- A fixing point inside thin ABS covers, so that an M5 screw from below can hold them and none shows outside.
- Datum: the support plate's top, on the screw's axis.
- Place A, four per robot: under a flat cover top whose inside is at 17 mm. The plate is 5 mm thick.
- Place B, four per robot: against a cover side whose inside is 10 mm from the axis at the datum and leans inward by 3°. The side begins 2 mm above the datum. The plate is 8 mm thick, and 20 mm of height is free.
- One part should serve both places.
- People will haul on the covers: count 100 N on each fixing point.
- Screws are undone for service.
- 480 a year, in a damp barn.

The covers are ABS, so an ABS block can be solvent-bonded to them and becomes one with the wall. It is sawn from bar, with one side bevelled by 3°.

The block is 17 mm high, 20 mm wide at the foot and 30 mm long. In place A its top meets the cover, with 19.1 × 30 = 573 mm². In place B the bevelled side lies flat on the leaning wall, with about 15 × 30 = 450 mm². At 100 N the larger mean stress is 0.2 MPa. In place B an upward pull also acts 10 mm from the screw's axis: 1000 N mm on a section modulus of 30 × 15² / 6 = 1125 mm³ gives up to 0.9 MPa of peel at the joint's edge. That is still a light load for a solvent joint, provided that the faces meet fully. The bevel sees to that.

Threads cut in ABS would wear with each service. A 6 mm blind hole, 10 mm deep, takes an M5 insert 8 mm long. About 5 mm of plastic remains above the drill's point, so the bonded top stays whole.

CAD program (CadQuery, mm):

```python
"""Glue block. Solvent-bonded into a formed cover by its top or its leaning side"""

import math
import cadquery as cq

WALL = 3
DRAFT = 3
LEAN = math.tan(math.radians(DRAFT))
FENDER_TOP = 290
TUB_TOP = 265
DECK_T = 5
DECK_TOP = TUB_TOP + DECK_T
BLOCK_L = 30
BLOCK_W = 20
BLOCK_H = FENDER_TOP - WALL - DECK_TOP
INSERT_L = {4: 6, 5: 8}

w = BLOCK_W
l = BLOCK_L
h = BLOCK_H
r = 6 / 2
depth = INSERT_L[5] + 2
point = r / math.tan(math.radians(59))

block = (
    cq.Workplane("XZ")
    .polyline([(-w / 2, 0), (w / 2, 0), (w / 2 - h * LEAN, h), (-w / 2, h)])
    .close()
    .extrude(l / 2, both=True)
)

drill = (
    cq.Workplane("XZ")
    .polyline([(0, -1), (r, -1), (r, depth), (0, depth + point)])
    .close()
    .revolve(360, (0, 0), (0, 1))
)

result = block.cut(drill)
```
